Needed: one bracket a year, to hold an upright gear motor inside a robot's foot, where it drives a toothed belt close to the floor.

Datum: the motor's nominal axis and the floor.
- Two parallel leg plates stand 170 mm apart, inner faces 85 mm from the axis. Each has 4.5 mm holes 45 mm above the floor, 14.6 mm to one side of the axis and 15.4 mm to the other.
- The motor's face looks down: flange 36 mm across, pilot 20 mm, four M3 threads on a 28 mm circle, shaft 21 mm long.
- The belt pulley below reaches 22.5 mm above the floor.
- The belt pulls with up to 310 N, 9 mm above the floor, toward the side of the 14.6 mm holes.
- Belt tension must be adjustable by at least 2.5 mm each way.
- Along the belt, neighbours leave 35 mm on each side of the axis.

Both leg plates are within reach, so a U-shaped channel between them holds the motor from two sides. A single-sided shelf would twist under the belt.

It is laser-cut from 3 mm sheet and bent twice. I choose 5052-H32 because it bends without cracking, here at a 4 mm inside radius.

The base's underside stands 25 mm above the floor, 2.5 mm clear of the pulley. That keeps the motor as low as possible and leaves 18 mm of shaft below the sheet. The base is 52 mm wide, which covers the motor's flange and stays inside the 35 mm on each side.

A 20.4 mm hole takes the pilot, with four 3.4 mm holes around it. The flanges rise 30 mm. Each has two level slots, 4.5 mm wide, which let the motor move 3 mm either way to tension the belt. Four bolts then hold it by friction.

CAD program (build123d, mm):

```python
"""Turn motor bracket. Its slots set the belt's tension.

The origin lies on the motor's axis at the base's underside, 25 above the floor; the belt runs along X and pulls toward -X.
"""

from math import atan2, cos, degrees, dist, radians, sin
from build123d import *

PLATE = 3
CLEAR = {3: 3.4, 4: 4.5, 5: 5.5, 6: 6.6, 8: 9, 10: 11}
LEG_HALF = 85  # inner faces of the two leg plates
DISC_X = 10
TURN_MOTOR_X = DISC_X + 232.6  # for a belt of 725
TURN_BRACKET_Z, TURN_BRACKET_BOLTS = 25, [(228, 45), (258, 45)]
TURN_GEARMOTOR = (36, 45, 36, 57, 20, 28, 3, 8, 21)


def polar(length, angle, origin=(0, 0)):
    return origin[0] + length * cos(radians(angle)), origin[1] + length * sin(radians(angle))


def bearing_of(origin, point):
    return degrees(atan2(point[1] - origin[1], point[0] - origin[0]))


def circle_of(radius, count, start=0, origin=(0, 0)):
    return [polar(radius, start + 360 * k / count, origin) for k in range(count)]


def bar(a, b, width, mode=Mode.ADD):
    """A strip with round ends about a and b."""
    with Locations(Location(((a[0] + b[0]) / 2, (a[1] + b[1]) / 2), bearing_of(a, b))):
        SlotCenterToCenter(dist(a, b), width, mode=mode)


def folded(points, thickness, plane=Plane.XY, radius=None):
    """The section of a bent sheet whose middle runs through the points."""
    with BuildSketch(plane) as section:
        with BuildLine():
            FilletPolyline(*points, radius=(radius or thickness) + thickness / 2)
        trace(line_width=thickness)
    return section.sketch


y, z = LEG_HALF - PLATE / 2, TURN_BRACKET_BOLTS[0][1] - TURN_BRACKET_Z
with BuildPart() as bracket:
    extrude(folded([(-y, z + 10), (-y, PLATE / 2), (y, PLATE / 2), (y, z + 10)], PLATE, Plane.YZ, 4), amount=26, both=True)
    with BuildSketch():
        with Locations(*circle_of(TURN_GEARMOTOR[5] / 2, 4, 45)):
            Circle(CLEAR[3] / 2)
        Circle(TURN_GEARMOTOR[4] / 2 + 0.2)
    extrude(amount=PLATE, mode=Mode.SUBTRACT)
    with BuildSketch(Plane.XZ):
        for x, _ in TURN_BRACKET_BOLTS:
            bar((x - TURN_MOTOR_X - 3, z), (x - TURN_MOTOR_X + 3, z), CLEAR[4])
    extrude(amount=LEG_HALF, both=True, mode=Mode.SUBTRACT)

result = bracket.part
```
